- Crossbar that carries the turning cam of a magazine clamp; two per machine, 400 a year.
- Datum: the cam's axis, on the bar's face toward the magazine; x sideways, y up, in mm.
- Supports: two uprights 8 wide touch that face, with M3 threads at (±68.5, −7).
- Cam: 7.95 shaft through the bar, 22 disc on the magazine's side. A 16 mm wave washer lies between disc and bar, and a 16 mm nylon washer on the outer face.
- Load: the cam pushes the bar away from the magazine with 100 N, and upward with about as much.
- Cam stop: a 3 mm hardened pin at (10, 0), standing 4 out toward the magazine. The lever brings up to 560 N mm.
- Sensor: 25 × 6 × 5, on the magazine's side, with M2 screws at (−19.6, 0) and (−29.6, 0).
- A cover lies below, at y −13.

A 100 N push halfway between screws 137 mm apart bends this bar outward, and the cam's bore takes material from just that place. I make it of 6 mm 6061 plate, laser-cut, drilled, reamed and anodised.

Around the bore the bar is 20.5 mm high, which leaves 12.5 mm beside the hole. The stress is 100 × 137 / 4 / (12.5 × 6² / 6) = 46 MPa. The upward push adds less than 10 MPa there, because the bar is deep that way. The same widening backs the 16 mm washers over their full face.

Toward the ends the moment falls, so the arms narrow. They also slope down to reach the screws at y = −7, and still clear the cover by 2 mm.

The bore is reamed to 8 mm, 0.05 mm over the shaft. The stop pin's hole is 0.02 mm under size and uses the whole thickness for its press fit; the lever loads the pin with 560 / 10 = 56 N. The sensor's M2 threads are blind.

The model, in CadQuery:

```python
"""Holder bridge. Its origin is on the cam's axis, on the face toward the magazine."""

import cadquery as cq

SENSOR_HOLES = (8, 18)
CAM_Z = 29
CAM_R = 11
CAM_D = 8
CAM_PIN = 10
CAM_PIN_D = 3
BRIDGE_T, BRIDGE_X, BRIDGE_SCREW_X, BRIDGE_SCREW_Z = 6, 74, 68.5, 22
LOCK_EYE = (-CAM_R - 0.6, 0)
DOWEL_FIT = 0.02                                # holes for dowel pins are reamed so much under
PITCH = {2: 0.4, 3: 0.5, 4: 0.7, 5: 0.8, 6: 1}


def tap(points, d, depth):
    """A blind thread, its core drilled three pitches deeper."""
    thread = cq.Workplane("XY").pushPoints(points).circle(d / 2).extrude(depth)
    core = cq.Workplane("XY").pushPoints(points).circle((d - PITCH[d]) / 2).extrude(depth + 3 * PITCH[d])
    return thread.union(core)


side = [(BRIDGE_X, -11), (BRIDGE_X, 1), (16.5, 6.5), (16.5, 9.5)]
outline = [(0, -6), *side, *((-x, y) for x, y in reversed(side))]

bridge = (
    cq.Workplane("XY")
    .polyline(outline).close()
    .extrude(BRIDGE_T)
    .edges("|Z").edges("<X or >X").fillet(2)
    .union(cq.Workplane("XY").center(0, -1.5).circle(9.5).extrude(BRIDGE_T))
)
bridge = (
    bridge.faces(">Z").workplane(origin=(0, 0, 0))
    .hole(CAM_D)
    .pushPoints([(CAM_PIN, 0)]).hole(CAM_PIN_D - DOWEL_FIT)
    .faces(">Z").workplane(origin=(0, 0, 0))
    .pushPoints([(x, BRIDGE_SCREW_Z - CAM_Z) for x in (-BRIDGE_SCREW_X, BRIDGE_SCREW_X)]).hole(3.4)
)
bridge = bridge.cut(tap([(LOCK_EYE[0] - x, LOCK_EYE[1]) for x in SENSOR_HOLES], 2, 3.6))

result = bridge
```
